Design the soft air-driven unit that lies on the back of a weak middle finger and curls it closed. It gets 1.5 bar (relief 1.65) and must give 0.14 N m round a bottle; 0.45 bar of suction opens it straight. Vented, it rests at a relaxed finger's 64°. Datum: the root's rear edge on a flat seat 21 mm long, x forward, z up. The seat has a cross slot 12.3 × 3.8 mm at x = 4, through a 2 mm lip with room below. Two M2.5 screws in 4 mm sleeves rise at x = 13, y = ±5 into a steel bar 17.5 × 7.5 × 2.5 mm, its underside at z = 1.6. Air enters the rear face at z = 6 through a barb reaching 8 mm in, with 5.5 mm flanges. A cloth sole, 17 mm wide, stops the underside stretching. A rubber band, 1.6 × 1 mm, ties the fingertip 115.5 mm along. Neighbouring units are 22 mm away. 20 a year.

Ten hollow ribs at 10.5 mm pitch, 20 mm wide and 18 high, reach past the band and leave 2 mm to the neighbours. A chamber of 16.4 × 14.7 mm at 0.15 MPa gives 36 N, 8.9 mm above the sole: 0.32 N m straight, with the ribs pressed together over their whole height. Round a bottle the slots stand more than 1.7 mm open under the crowns, so the walls must bulge across before they push, and the rubber is bent past its rest. The 0.18 N m above the need has to cover both, and this sum doesn't show that it does: measure the first casting round a bottle at 1.5 bar before more are made.

It is cast in silicone, in one piece round a soluble core, so no seam stretches. The core washes out through a 2.4 mm tip hole, plugged later. I cast it curled, 6.4° a rib, so it rests at 64°. Slots widen from 1 to 1.7 mm and just shut when straight; the last is 1 mm wider for the band.

Cross walls taper from 2 mm at the floor to 1.2, thinner than the 1.8 mm skin, so they swell first. A stay in each chamber holds roof and sides. A low 14 × 2.8 mm channel leaves 2.5 mm of rubber under every slot. The solid root encloses the bar and barb, and a mushroom key snaps into the seat.

The part in CadQuery (millimetres):

```python
"""Middle actuator."""

import math
import cadquery as cq

WIDTH = 20
HEIGHT = 18
GAP = 1  # between ribs, at the slot's floor
GAP_TOP = 1.7  # under the crowns; it just shuts when the digit is straight
SLOT_FLOOR = 7
CROWN_R = 3
SLOT_R = 0.4
EDGE_R = 1
ROOT_BLEND = 3  # from the root block up into the first rib
BASE = 1.5  # under the chambers
SKIN = 1.8  # roof and sides of a chamber
CROSS_WALL = 1.2  # under the roof; thinner than the skin, so it swells first
CROSS_FOOT = 2  # it thickens to this at the chamber's floor, so that it doesn't balloon where a slot stands wide open
FIRST_EXTRA, END_EXTRA = 1, 1.5  # thicken the first wall and the last, which have no neighbour to lean on
CHAMBER_R = 1
STAY_T, STAY_BORE, STAY_Z = 1.5, 5, 3.8
AIR_Z = 6  # inlet, feed to the first chamber and flush hole
CHANNEL_W, CHANNEL_H, CHANNEL_Z = 14, 2.8, 3.1  # it lies low, and the thick floor of each slot holds its cross walls' feet
FEED_D = 2.4  # square
FLUSH_D = 2.4  # carries the soluble core's far end, and lets water through to wash it out
PLUG_HEAD_D = 4.5
PLUG_HEAD_H = 1
KEY_X = 4  # a mushroom key finds the root's place and keeps its rear end down
KEY_L, KEY_W, KEY_NECK, KEY_BARB, KEY_HEAD = 12, 3.5, 2, 0.8, 1.6
KEY_LEAD = 35
ANCHOR_X, ANCHOR_Z, ANCHOR_L, ANCHOR_W, ANCHOR_T, ANCHOR_R = 13, 1.6, 17.5, 7.5, 2.5, 2
SCREW_Y = (-5, 5)
SCREW_D = 2.5
TIP_ROOM = 0.3
SPACER_D = 4
SPACER_PLAY = 0.15  # a side
BAND_ROOM = 1  # widens the last slot, toward the tip

ROOT = 21  # length of the plain block
ROOT_H = 11
RIBS = 10
BEND = 6.4  # degrees from rib to rib
PITCH = 10.5  # rib to rib, along the underside
RIB = PITCH - GAP
BEND_R = PITCH / math.radians(BEND)  # of the ribbed underside
LENGTH = ROOT + (RIBS - 1) * PITCH + RIB + END_EXTRA

INLET_IN, INLET_SHANK = 8, 3.2
FLANGE_D, FLANGE_T, FLANGE_AT = 5.5, 1, 3
COLLAR_D, COLLAR_H = 4.4, 1

rib_stations = [ROOT + RIB / 2 + i * PITCH for i in range(RIBS)]
slot_stations = [s + PITCH / 2 for s in rib_stations[:-1]]


def walk(s, z=0):
    """x and z of the point z above the ribbed underside, s along it from the root's rear end."""
    slope = (s - ROOT) / BEND_R
    return ROOT + (BEND_R + z) * math.sin(slope), (BEND_R + z) * math.cos(slope) - BEND_R


def station(s, z=0):
    px, pz = walk(s, z)
    return cq.Location((px, 0, pz), (0, 1, 0), math.degrees((s - ROOT) / BEND_R))


def layer(start, end, low, high, width):
    """A layer that follows the ribbed underside."""
    middle = (start + end) / 2
    return (
        cq.Workplane("XZ")
        .moveTo(*walk(start, low))
        .threePointArc(walk(middle, low), walk(end, low))
        .lineTo(*walk(end, high))
        .threePointArc(walk(middle, high), walk(start, high))
        .close()
        .extrude(width / 2, both=True)
    )


def half_gap(z):
    return (GAP + (GAP_TOP - GAP) * (z - SLOT_FLOOR) / (HEIGHT - CROWN_R - SLOT_FLOOR)) / 2


def slot(wider):
    low, top = SLOT_FLOOR, HEIGHT + 1
    return (
        cq.Workplane("XZ")
        .polyline([(-half_gap(low), low), (half_gap(low) + wider, low), (half_gap(top) + wider, top), (-half_gap(top), top)])
        .close()
        .extrude(WIDTH, both=True)
        .edges("|Y")
        .edges("<Z")
        .fillet(SLOT_R)
        .val()
    )


def chamber(shorter):
    """A chamber, whose cross walls follow the slots. It is shorter at its rear."""
    low, top = BASE, HEIGHT - SKIN

    def reach(z):
        wall = CROSS_FOOT + (CROSS_WALL - CROSS_FOOT) * (z - low) / (top - low)
        return (BEND_R + z) * math.tan(math.radians(BEND) / 2) - half_gap(z) - wall

    return (
        cq.Workplane("XZ")
        .polyline([(shorter - reach(low), low), (reach(low), low), (reach(top), top), (shorter - reach(top), top)])
        .close()
        .extrude(WIDTH / 2 - SKIN, both=True)
        .edges("|Y")
        .fillet(CHAMBER_R)
        .val()
    )


def near(points, reach):
    return lambda e: any(math.dist((e.Center().x, e.Center().z), p) < reach for p in points)


def air_room():
    """Feed, channel, chambers and flush hole."""
    shorter = {rib_stations[0]: FIRST_EXTRA, rib_stations[-1]: BAND_ROOM}
    channel_r = BEND_R + CHANNEL_Z
    channel = (
        cq.Workplane("YZ")
        .slot2D(CHANNEL_W, CHANNEL_H)
        .revolve((RIBS - 1) * BEND, (0, -channel_r), (1, -channel_r))
        .val()
        .moved(station(rib_stations[0] + 1, CHANNEL_Z))
    )
    room = cq.Workplane(obj=channel)
    for s in rib_stations:
        room = room.union(chamber(shorter.get(s, 0)).moved(station(s)))
    feed = (
        cq.Workplane("XY", origin=(INLET_IN, 0, AIR_Z))
        .box(ROOT - INLET_IN, FEED_D, FEED_D, centered=(False, True, True))
        .union(layer(ROOT, rib_stations[0], AIR_Z - FEED_D / 2, AIR_Z + FEED_D / 2, FEED_D))
    )
    flush = (
        cq.Workplane("YZ")
        .circle(FLUSH_D / 2)
        .extrude(-RIB / 2)
        .union(cq.Workplane("YZ").circle(PLUG_HEAD_D / 2).extrude(-PLUG_HEAD_H))
        .val()
        .moved(station(LENGTH, AIR_Z))
    )
    room = room.union(feed).union(flush)
    # a stay across each chamber
    stay = cq.Workplane("YZ").rect(WIDTH, 2 * HEIGHT).circle(STAY_BORE / 2).extrude(STAY_T / 2, both=True).val()
    for s in rib_stations:
        room = room.cut(stay.moved(station(s, STAY_Z) * cq.Location((shorter.get(s, 0) / 2, 0, 0))))
    return room


def anchor_room():
    """The anchor, the spacers' holes and room for the screws' tips."""
    screws = [(0, y) for y in SCREW_Y]
    place = cq.Workplane("XY", origin=(ANCHOR_X, 0, ANCHOR_Z))
    return (
        place.box(ANCHOR_W, ANCHOR_L, ANCHOR_T, centered=(True, True, False))
        .edges("|Z")
        .fillet(ANCHOR_R)
        .union(place.pushPoints(screws).circle(SPACER_D / 2 + SPACER_PLAY).extrude(-ANCHOR_Z, combine=False))
        .union(place.pushPoints(screws).circle(SCREW_D / 2).extrude(ANCHOR_T + TIP_ROOM, combine=False))
    )


def inlet_room():
    shank, flange, collar = INLET_SHANK / 2, FLANGE_D / 2, COLLAR_D / 2
    profile = [
        (0, 0),
        (0, collar),
        (COLLAR_H, collar),
        (COLLAR_H, shank),
        (FLANGE_AT, shank),
        (FLANGE_AT, flange),
        (FLANGE_AT + FLANGE_T, flange),
        (FLANGE_AT + FLANGE_T, shank),
        (INLET_IN - FLANGE_T, shank),
        (INLET_IN - FLANGE_T, flange),
        (INLET_IN, flange),
        (INLET_IN, 0),
    ]
    return cq.Workplane("XZ", origin=(0, 0, AIR_Z)).polyline(profile).close().revolve(360, (0, 0), (1, 0))


body = (
    cq.Workplane("XY")
    .box(ROOT, WIDTH, ROOT_H, centered=(False, True, False))
    .union(layer(ROOT, LENGTH, 0, HEIGHT, WIDTH))
)
for s in slot_stations:
    body = body.cut(slot(BAND_ROOM if s == slot_stations[-1] else 0).moved(station(s)))
crowns = [walk(s, HEIGHT) for s in (ROOT, *slot_stations, LENGTH)]
body = body.edges("|Y").filter(near(crowns, RIB / 4)).fillet(CROWN_R)
body = body.edges("|Y").filter(near([(ROOT, ROOT_H)], 0.1)).fillet(ROOT_BLEND)
body = body.edges("|Y").filter(near([(0, 0), (0, ROOT_H), walk(LENGTH)], 0.1)).fillet(EDGE_R + 0.2)
body = body.faces("|Y").edges().fillet(EDGE_R)

# key that snaps into the plate
neck = cq.Workplane("YX", origin=(KEY_X, 0, 1)).slot2D(KEY_L, KEY_W).extrude(KEY_NECK + 1)
head = (
    cq.Workplane("YX", origin=(KEY_X, 0, -KEY_NECK))
    .slot2D(KEY_L + 2 * KEY_BARB, KEY_W + 2 * KEY_BARB)
    .extrude(KEY_HEAD, taper=KEY_LEAD)
)
body = body.union(neck).union(head)

body = body.cut(air_room()).cut(inlet_room()).cut(anchor_room())

result = body
```
